The front cover of a pool-cleaning robot closes the space between upper shell, top deck and chassis and frames a lamp window, in chlorinated water and sun up to 35 °C; 20,000 are needed a year. From a datum on the floor amid the wheels (x across, y rearward, z up, mm), the shell's edge runs through y, z = (-157.6, 147.6), (-119.6, 187.6) and (-81.6, 251.6), and the deck's front edge through x, y = (±148, -104), (±73, -109) and (±58, -139.5), with these corners rounded to 19, 8 and 8 mm; the shell is 322 mm wide at z 131, with flanks that lean in by 4.3°, and has holes for 4.2 mm tapping screws at (±98, -119, 210), and the chassis has 4.4 mm pins, 8 mm tall, on shoulders at (±118, -152, 162) and bosses for 2.9 mm screws facing forward at (±114, -169.6, 127.5). The lens is 67.2 mm long up its slope and 12.2 mm wide, centred at (0, -164, 177), leans back by 25.5° and is curved to a 267 mm radius about y, z = (77, 62), with a 5 mm rim that is glued behind the cover; wheels and brush reach further forward, so the cover bears only handling.

With no working load, this is a skin that must fit three neighbours and keep its colour. ASA stands sun and pool water, and moulding gives skin, bosses and tabs in one shot.

The wall is 2.5 mm and follows the lens's 267 mm curve, so the window lies flush in a slot with 0.1 to 0.2 mm all round. A gap of 0.4 to 0.54 mm follows the deck.

Two upper bosses take the 4.2 mm screws from below. The lower pair have 5.2 mm bores over the 4.4 mm pins, loose enough that pins and screws don't fight; gussets that taper from 1.6 mm at the top to 1.2 mm at the foot brace them.

The lower corners are held by tabs 2 mm thick. Their screw slots are open at the foot, so the mould forms them without a slide, and the tabs can pass over screws already started. The mould opens upward and parts along the outer corner of the lower edge, whose underside the core forms. A narrow flat on the lower edge takes the gate.

The model, in build123d:

```python
"""Fascia. Screwed to the shell at the top; its lower bosses drop over pins of the chassis, and its tabs are screwed to the front of the chassis."""

import functools
import math
from bisect import bisect
from build123d import *

WALL = 2.5
DRAFT, FINE_DRAFT = 1, 0.6
SEAM = 0.4  # gap between covers
BOSS = 8.4
PILOT = 3.3
SMALL_CLEAR = 3.3
SKIRT_Z = 131
HALF_W = 161
LEAN = 4.3
FRONT_R, FRONT_CENTRE, FRONT_BOW, CORNER_R, EDGE_R = 267, (77, 62), 1, 19, 2.5
FLANK = [(-160, 252.5), (-120, 251.8), (-80, 250), (-40, 247), (0, 241.5), (40, 232.5), (80, 218), (120, 196), (150, 172), (170, 150), (190, 121)]  # y, z of the flank's top edge
CAMBER, HUMP_FRONT, HUMP_REAR = 2.5, 13, 2
SPLIT = [(-176, 134), (-158, 148), (-120, 188), (-82, 252)]  # seam between fascia and shell
DECK_W, DECK_FRONT, DECK_REAR, DECK_CORNER, LID_REAR = 148, -106, 33, 19, 174
NOTCH = [(73, DECK_FRONT - 3), (58, -139.5)]  # the handle's frame in plan
POCKET_Z = 221
WINDOW_Z = 177
WINDOW_L = 67
WINDOW_W = 12
TRAY_Z = 210
FASCIA_TOP_BOSSES, FASCIA_LOW_BOSSES, POST_Z, POST_PIN = [(98, -119), (-98, -119)], [(118, -152), (-118, -152)], 162, 4.4
TAB, TAB_T, TAB_SCREW, FASCIA_CORNER = (108, 143, 123.5), 2, (114, 127.5), 30  # tabs under the fascia's corners: x from, to, and foot; x, z of their screws
TUB_FRONT = -169


def tan(degrees):
    return math.tan(math.radians(degrees))


def raised(outline, z0, z1, draft=DRAFT):
    """The outline lies at z0, and narrows by the draft on its way up or down to z1."""
    face = outline.faces()[0]
    face, rise = face if face.normal_at().Z > 0 else -face, (0, 0, abs(z1 - z0))
    solid = Solid.extrude_taper(face, rise, draft) if draft else Solid.extrude(face, rise)
    return Pos(0, 0, z0) * (solid if z1 > z0 else solid.mirror(Plane.XY))


def slab(x0, x1, y0, y1, z0, z1, corner=0, draft=DRAFT):
    """A drafted block with round corners, of the given size at z0."""
    with BuildSketch() as outline:
        with Locations(((x0 + x1) / 2, (y0 + y1) / 2)):
            Rectangle(abs(x1 - x0), abs(y1 - y0))
        if corner:
            fillet(outline.vertices(), corner)
    return raised(outline.sketch, z0, z1, draft)


def peg(at, d, z0, z1, draft=FINE_DRAFT):
    """A boss or core pin along z, d across at z0."""
    foot, length = Plane((*at, z0), x_dir=(1, 0, 0), z_dir=(0, 0, z1 - z0)), abs(z1 - z0)
    return Solid.make_cone(d / 2, d / 2 - length * tan(draft), length, foot) if draft else Solid.make_cylinder(d / 2, length, foot)


def front_peg(at, d, y0, y1, draft=FINE_DRAFT):
    """A boss or core pin along y through x, z."""
    return Plane.XZ * peg(at, d, -y0, -y1, draft)


def across(points, x0, x1):
    """A side outline of points y, z, run straight across from x0 to x1."""
    return Solid.extrude(Face(Wire.make_polygon([(x0, y, z) for y, z in points])), (x1 - x0, 0, 0))


def handed(*shapes):
    """The shapes and their mirror images on the robot's other side."""
    return [*shapes, *(shape.mirror(Plane.YZ) for shape in shapes)]


FLANK_LINE = Edge.make_spline([Vector(0, y, z) for y, z in FLANK])
FLANK_POINTS = [FLANK_LINE.position_at(k / 400, PositionMode.PARAMETER) for k in range(401)]


def flank_z(y):
    k = min(max(bisect([p.Y for p in FLANK_POINTS], y), 1), len(FLANK_POINTS) - 1)
    a, b = FLANK_POINTS[k - 1], FLANK_POINTS[k]
    return a.Z + (b.Z - a.Z) * (y - a.Y) / (b.Y - a.Y)


def ease(t):
    t = min(max(t, 0), 1)
    return t * t * (3 - 2 * t)


def roof_z(x, y):
    """Height of deck and lid: the flank's line, a camber, and a hump that arches over the handle and dies out at the tail."""
    front = ease((45 - y) / 135)
    hump = (HUMP_REAR + (HUMP_FRONT - HUMP_REAR) * front) * ease((115 + 13 * front - abs(x)) / (45 + 50 * front))
    return flank_z(y) + (CAMBER * (1 - (x / DECK_W) ** 2) + hump) * ease((LID_REAR + 4 - y) / 70)


def front_y(z, inset=0):
    return FRONT_CENTRE[0] - math.sqrt((FRONT_R - inset) ** 2 - (z - FRONT_CENTRE[1]) ** 2)


@functools.cache
def under_roof(inset, y0, y1, steps):
    """All that lies deeper than inset under the crowned top, from y0 to y1."""
    def point(x, y):
        slope = math.hypot(1, roof_z(x + 0.5, y) - roof_z(x - 0.5, y), roof_z(x, y + 0.5) - roof_z(x, y - 0.5))
        return Vector(x, y, roof_z(x, y) - inset * slope)

    def section(y):
        points = [point(x, y) for x in range(-168, 169, 21)]
        corners = [points[-1], Vector(168, y, 100), Vector(-168, y, 100), points[0]]
        return Wire([Edge.make_spline(points, parameters=list(range(len(points)))), *(Edge.make_line(a, b) for a, b in zip(corners, corners[1:]))])
    return Solid.make_loft([section(y0 + (y1 - y0) * k / steps) for k in range(steps + 1)])


@functools.cache
def behind_front(inset):
    """All that lies deeper than inset behind the fascia's face and its round corners."""
    y, z = FRONT_CENTRE
    half, r = HALF_W + 10, FRONT_R - inset
    bow = FRONT_BOW * (half / (HALF_W - CORNER_R)) ** 2
    with BuildPart() as part:
        with BuildSketch(Plane.XY.offset(z)):
            with BuildLine():
                ThreePointArc((-half, y - r + bow), (0, y - r), (half, y - r + bow))
                Polyline((half, y - r + bow), (half, y), (-half, y), (-half, y - r + bow))
            make_face()
        revolve(axis=Axis((0, y, z), (-1, 0, 0)), revolution_arc=90)
        add(slab(inset - HALF_W, HALF_W - inset, -220, DECK_REAR + 10, SKIRT_Z, 280, 0, LEAN), mode=Mode.INTERSECT)
        fillet([e for e in part.edges() if abs(e.center().X) > DECK_W - 5 and e.center().Y < -80 and SKIRT_Z + 10 < e.center().Z < 270], CORNER_R - inset)
    return part.part


@functools.cache
def nose(inset):
    """The solid from which fascia and deck are cut."""
    with BuildPart() as part:
        add(behind_front(inset))
        add(under_roof(inset, -195, DECK_REAR + 20, 9), mode=Mode.INTERSECT)
        if inset < EDGE_R - 1:
            top = part.faces().sort_by_distance((0, 0, 400))[0]
            fillet([e for e in top.edges() if e.center().Y < DECK_REAR], EDGE_R - inset)
    return part.part


def deck_plan(gap=0):
    """The deck seen from above, with the tongue that frames the handle."""
    right = [(DECK_W + gap, DECK_REAR + gap), (DECK_W + gap, DECK_FRONT + 2 - gap), *[(x + gap, y - gap) for x, y in NOTCH]]
    with BuildSketch() as plan:
        Polygon(*[(-x, y) for x, y in right], *right[::-1], align=None)
        for (x, y), radius in zip(right[1:], (DECK_CORNER + gap, 8 - gap, 8 + gap)):
            fillet([v for v in plan.vertices() if math.hypot(abs(v.X) - x, v.Y - y) < 0.01], radius)
    return raised(plan.sketch, POCKET_Z - 15, 280, 0)


def ahead_of_split(gap=0):
    """The fascia's share of the body."""
    seam = [(y + gap, z - gap) for y, z in SPLIT]
    top = (2 * seam[-1][0] - seam[-2][0], 2 * seam[-1][1] - seam[-2][1])
    foot = [(-260, 100), (seam[1][0] - 2, 100), *seam[1:]] if gap else [(-260, seam[0][1]), *seam]
    return across([*foot, top, (-260, top[1])], -HALF_W - 60, HALF_W + 60)


def fascia_corners():
    """What is rounded off the two ends of the fascia's lower edge."""
    x, z = HALF_W - FASCIA_CORNER, SPLIT[0][1] + FASCIA_CORNER
    return handed(slab(x, HALF_W + 30, -220, -140, 100, z, 0, 0).cut(front_peg((x, z), 2 * FASCIA_CORNER, -220, -140, 0)))


def fascia_z(y):
    """Height of the fascia's inner face above y."""
    return FRONT_CENTRE[1] + math.sqrt((FRONT_R - WALL) ** 2 - (y - FRONT_CENTRE[0]) ** 2)


WINDOW_TILT = math.degrees(math.asin((WINDOW_Z - FRONT_CENTRE[1]) / FRONT_R))
WINDOW_PLACE = Pos(0, front_y(WINDOW_Z), WINDOW_Z) * Rot(90 - WINDOW_TILT, 0, 0)


def window_slot(out, z0, z1, draft=DRAFT):
    with BuildSketch() as outline:
        SlotOverall(WINDOW_L + 2 * out, WINDOW_W + 2 * out, rotation=90)
    return raised(outline.sketch, z0, z1, draft)


TAB_Y = TUB_FRONT - 0.6  # the tabs' backs
GATE_H = 1.4
GATE_Y = front_y(SPLIT[0][1] + GATE_H)  # a narrow flat on the fascia's lower edge, where its gate is cut off

x, z = TAB_SCREW
tab = slab(*TAB[:2], TAB_Y - TAB_T, TAB_Y, TAB[2], 170, 0, -0.5) & (nose(WALL / 2) + slab(-HALF_W, HALF_W, -200, -150, 100, SKIRT_Z + 1, 0, 0))
slot = slab(x - SMALL_CLEAR / 2 - 0.1, x + SMALL_CLEAR / 2 + 0.1, TAB_Y - 5, TAB_Y + 2, TAB[2], z + SMALL_CLEAR / 2)
bosses = [(at, TRAY_Z, PILOT) for at in FASCIA_TOP_BOSSES] + [(at, POST_Z + SEAM, POST_PIN + 0.8) for at in FASCIA_LOW_BOSSES]
with BuildPart() as room:
    add(nose(WALL))
    add([peg(at, BOSS + 0.9, fascia_z(at[1] + BOSS), z) for at, z, _ in bosses], mode=Mode.SUBTRACT)
    add([slab(x - 0.9, x + 0.9, y - 25, y - 3, fascia_z(y), POST_Z + 2, 0, FINE_DRAFT) for x, y in FASCIA_LOW_BOSSES], mode=Mode.SUBTRACT)  # gussets
    add([peg(at, bore, z, fascia_z(at[1] + BOSS)) & nose(WALL) for at, z, bore in bosses])
with BuildPart() as fascia:
    add(nose(0))
    add(room.part, mode=Mode.SUBTRACT)
    add(ahead_of_split(), mode=Mode.INTERSECT)
    add(deck_plan(SEAM), mode=Mode.SUBTRACT)
    add([WINDOW_PLACE * window_slot(0.2, -8, 2, 0), *fascia_corners(), slab(-HALF_W, HALF_W, -220, GATE_Y, 100, 200, 0, 0)], mode=Mode.SUBTRACT)
    add(handed(tab.cut(slot)))

result = fascia.part.solid()
```
